Our melter's console lifts off as one unit, over the tank, and bolts to a deck on the cabinet below. You're designing its floor.

Use the middle and the cabinet's front as datum (x, y in mm). The console's wall is 386 mm wide inside, with 33 mm inside radius at the front corners; its rear flanges begin at y 461. The tank with its insulation is 344 mm wide, from y 185 to 455, and stands up through the floor. The deck has M5 threads at x ±125, y 75 and 135, and a cable window 190 x 80 mm centred at y 85. Two button heads, 7.6 mm across and 2.2 mm high, stand on the deck at x ±145, y 166. A shield will be welded on between y 152 and 172. Two people lift the console by its walls. 60 a year.

The tank leaves only a bridge across the front and a narrow strip down each side. The floor is therefore a U, laser cut from 6 mm S235. That thickness keeps the 18 mm side strips stiff while the console is off the machine, and gives the wall a solid edge to be welded to.

The rear opening is 350 mm wide and starts at y 184, so the console passes the insulated tank with 3 mm at each side but only 1 mm in front, and has to be lifted straight. The outline fills the wall and ends at y 457, clear of the rear flanges' bends.

The cable window matches the deck's, 190 x 80 mm with 15 mm corners, so wires meet no step. Four 6 mm holes take the M5 screws. Two 10 mm holes clear the button heads, so the floor lies flat on the deck; the shield's foot then covers them.

CAD program (build123d, mm):

```python
"""Console floor."""

from build123d import *

Z = Vector(0, 0, 1)
CUT = Mode.SUBTRACT


def level(points, z):
    return [(p[0], p[1], z) for p in points]


def corners(dx, dy, x=0, y=0):
    """Four points, dx and dy to each side of x, y."""
    return [(x + i * dx, y + j * dy) for i in (-1, 1) for j in (-1, 1)]


def facing(spot, way):
    return Plane(spot, z_dir=way).location


def boss(spots, way, d, length, mode=Mode.ADD):
    with Locations(*[facing(spot, way) for spot in spots]):
        Cylinder(d / 2, length, align=(Align.CENTER, Align.CENTER, Align.MIN), mode=mode)


def pad(plane, width, height, radius, length, mode=Mode.ADD):
    """A round-cornered rectangle about the plane's origin, drawn along its normal."""
    with BuildSketch(plane) as outline:
        RectangleRounded(width, height, radius)
    extrude(outline.sketch, length, dir=plane.z_dir, mode=mode)


def outline_of(points):
    """A face within points (u, v); (u, v, radius) is a rounded corner."""
    with BuildSketch() as outline:
        Polygon(*[p[:2] for p in points], align=None)
        for u, v, radius in [p for p in points if len(p) == 3]:
            fillet(outline.vertices().sort_by_distance((u, v, 0))[0], radius)
    return outline.sketch


def prism(plane, points, length, mode=Mode.ADD):
    extrude(plane * outline_of(points), length, dir=plane.z_dir, mode=mode)


def flat(z, x=0, y=0):
    return Plane((x, y, z))


CABINET_W = 390
CABINET_D = 465
CABINET_R = 35
CABINET_T = 2
REAR_Y = CABINET_D - CABINET_T
DECK_T, DECK_Y, DECK_GAP, DECK_WINDOW, DECK_SCREWS = 6, 184, 350, (190, 80, 85), corners(125, 30, 0, 105)  # where console and cabinet meet
MELTER_TRAY_Y = 150
MELTER_TRAY_SCREWS = [(x, MELTER_TRAY_Y + 16) for x in (-145, 145)]


def plan(inset, back):
    """The cabinet's outline, inset, with its round front corners."""
    x = CABINET_W / 2 - inset
    return [(x, back), (x, inset, CABINET_R - inset), (-x, inset, CABINET_R - inset), (-x, back)]


def deck_plate():
    back = REAR_Y - 3 * CABINET_T
    prism(Plane.XY, plan(CABINET_T, back) + [(-DECK_GAP / 2, back), (-DECK_GAP / 2, DECK_Y, 6), (DECK_GAP / 2, DECK_Y, 6), (DECK_GAP / 2, back)], DECK_T)
    pad(flat(0, 0, DECK_WINDOW[2]), *DECK_WINDOW[:2], 15, DECK_T, CUT)


with BuildPart() as floor:
    deck_plate()
    boss(level(DECK_SCREWS, 0), Z, 6, DECK_T, CUT)
    boss(level(MELTER_TRAY_SCREWS, 0), Z, 10, DECK_T, CUT)

result = floor.part
```
